A small terminal box on the end of a cabinet, in dusty air (IP54), is still open at the top, and this part closes it. The box's shell is folded from 1.5 mm steel sheet and painted after assembly; inside it measures 397 mm across and 132 mm from back to front, and at the front each side wall ends in an inward lip 30 mm wide. The door's foam seal, 25 mm thick and 6 mm wide, must find a land across the top too, 15.5 to 21.5 mm below the shell's upper edge, and the door's inner face stops 18.5 mm in front of the lips. No cable enters from above, and 30 boxes are built a year.

Closing the top and giving the seal its land can be one piece: a sheet with four flanges turned down into the box. It is laser-cut and folded from 1.5 mm DC01, the same gauge as the shell, which suits spot welding.

The outside is 397 x 132 mm, so the flanges lie against the back, the sides and the insides of the front lips, where the spots go. Each flange is 30 mm deep. At the front it continues the 30 mm lips across the top, and the seal's track falls well inside it. This land lies one sheet thickness behind the lips, so the foam is squeezed from 25 to 20 mm there and to 18.5 mm on the lips.

The top has no holes, since nothing enters from above. The corners are left open by 3 mm, so that the four bends don't collide. These reliefs and the spot-welded seams need sealant, or the box would miss IP54.

The model, in build123d:

```python
"""Low box roof."""

from build123d import *

TRAY_T = 1.5
LOW_BOX_SIZE = (400, 400, 135)
BOX_LIP = 30


def folded(plane, points, t, r=None):
    """The section of a folded sheet: one face runs through the points, the metal lies to its left, and r is the inner radius."""
    r, points = r or t, [Vector(p) for p in points]
    ways = [(b - a).normalized() for a, b in zip(points, points[1:])]
    lefts = [Vector(-w.Y, w.X) for w in (ways[0], *ways, ways[-1])]
    others = [p + (a + b) * t / (1 + a.dot(b)) for p, a, b in zip(points, lefts, lefts[1:])]
    with BuildSketch(plane) as section:
        Polygon(*points, *others[::-1], align=None)
        for point, other, a, b in zip(points[1:], others[1:], ways, ways[1:]):
            outer, inner = (point, other) if a.cross(b).Z > 0 else (other, point)
            fillet(section.vertices().sort_by_distance(inner)[0], r)
            fillet(section.vertices().sort_by_distance(outer)[0], r + t)
    return section.sketch


def tray(wide, high, deep):
    """A sheet with four flanges toward -z and open, relieved corners."""
    for plane, across, along in ((Plane.XZ, wide, high), (Plane.YZ, high, wide)):
        extrude(folded(plane, [(across / 2, -deep), (across / 2, 0), (-across / 2, 0), (-across / 2, -deep)], TRAY_T), along / 2 - 2 * TRAY_T, both=True)


def box_end(size):
    tray(size[0] - 2 * TRAY_T, size[2] - 2 * TRAY_T, BOX_LIP)


with BuildPart() as end:
    box_end(LOW_BOX_SIZE)

result = end.part
```
